Six of these hold the lower rod ends on a delta robot's platform, 180 a year. Each goes into an M6 thread, 14 mm deep, in the side of an aluminium lug, and the ball's centre must stand 12.5 mm out from the lug's face. The ball has a 6 mm bore and is 14 mm wide, with 9 mm necks at its ends; an M4 screw holds it from outside. The eye round it, 22 mm across and 6.5 mm thick, tilts up to 27°. A rod can pull or push with 150 N across the stud, reversing with every move, so nothing may work loose. Dry indoor use.

The load reverses across a short overhang, so the thread must not feel the bending. A 12 mm shoulder is pulled hard against the lug. Tightened to 5 N m, the M6 clamps with about 5/(0.2 × 0.006) = 4.2 kN, and 150 × 12.5 = 1.9 N m can't lift the shoulder off. A 4.6 mm relief under it lets it seat fully. That neck then carries about 250 MPa, or some 340 MPa with the twist of tightening, which is why I choose C45, blackened, over a softer steel. The bar has to be cold drawn, because normalised C45 would be at its yield.

Nine millimetres of thread, one and a half diameters, hold in the aluminium. Two flats, 10 mm apart, take a spanner. The swinging rod's friction twists the ball to and fro, so the stud and the M4 screw both go in on threadlocker.

Outside, the body tapers to 9 mm, which leaves 0.9 mm to the eye at its full tilt. The 5.98 mm journal is 13.7 mm long, so the M4 screw clamps the 14 mm ball and doesn't bottom on the journal. It is plain turning, with the flats milled after.

The part in build123d (millimetres):

```python
"""Ball stud. Screws into the platform's lug with 5 N m; the rod end's ball slides onto its journal and is clamped against the neck. The lug's face lies on z = 0."""

from build123d import *

PITCH = {2: 0.4, 2.5: 0.45, 3: 0.5, 4: 0.7, 5: 0.8, 6: 1}  # ISO metric coarse
CLOSE_PLAY = 0.02  # off a shaft that is pushed into a reamed hole
CLAMP_GAP = 0.3  # a journal or a nut stops so far short, so that what it clamps takes the load
LEAD = 0.5  # lead-in chamfer
EDGE = 0.3  # small chamfer
ROD_SPACING = 60
EYE_BORE = 6
BALL_W = 14
NECK_D = 9
BALL_SCREW, BALL_THREAD = 4, 11
STUD_D, STUD_CONE = 12, 2
STUD_FLATS, STUD_THREAD, STUD_RELIEF = 10, 11, (4.6, 2)
LUG_W = 35
SHAFT_L = ROD_SPACING - BALL_W
STUD_L = (SHAFT_L - LUG_W) / 2
JOURNAL_D, JOURNAL_L = EYE_BORE - CLOSE_PLAY, BALL_W - CLAMP_GAP


def drill_depth(size, thread):
    """How deep a blind thread is drilled at full diameter."""
    return thread + 1.6 * PITCH[size]


def tapped(size, thread):
    """A blind tapped hole, down from the current locations."""
    CounterBoreHole((size - PITCH[size]) / 2, size / 2, thread, drill_depth(size, thread))


def half_section(*corners):
    """Half of a turned piece in the XZ plane, from corners (diameter, z) or (diameter, z, chamfer)."""
    points = [Vector(c[0] / 2, c[1]) for c in corners]
    outline = []
    for k, (corner, p) in enumerate(zip(corners, points)):
        sides = (points[k - 1], points[(k + 1) % len(points)])
        outline += [p + (q - p).normalized() * corner[2] for q in sides] if len(corner) > 2 else [p]
    return Plane.XZ * Face(Wire.make_polygon(outline))


end, (neck, relief) = STUD_L + JOURNAL_L, STUD_RELIEF
with BuildPart() as stud:
    revolve(half_section((0, -STUD_THREAD), (EYE_BORE, -STUD_THREAD, LEAD), (EYE_BORE, -relief), (neck, -relief), (neck, 0), (STUD_D, 0), (STUD_D, STUD_L - STUD_CONE),
                         (NECK_D, STUD_L), (JOURNAL_D, STUD_L), (JOURNAL_D, end, EDGE), (0, end)), Axis.Z)
    with Locations((0, 0, end)):
        tapped(BALL_SCREW, BALL_THREAD)
    Box(2 * STUD_D, STUD_FLATS, 4 * end, mode=Mode.INTERSECT)  # spanner flats

result = stud.part
```
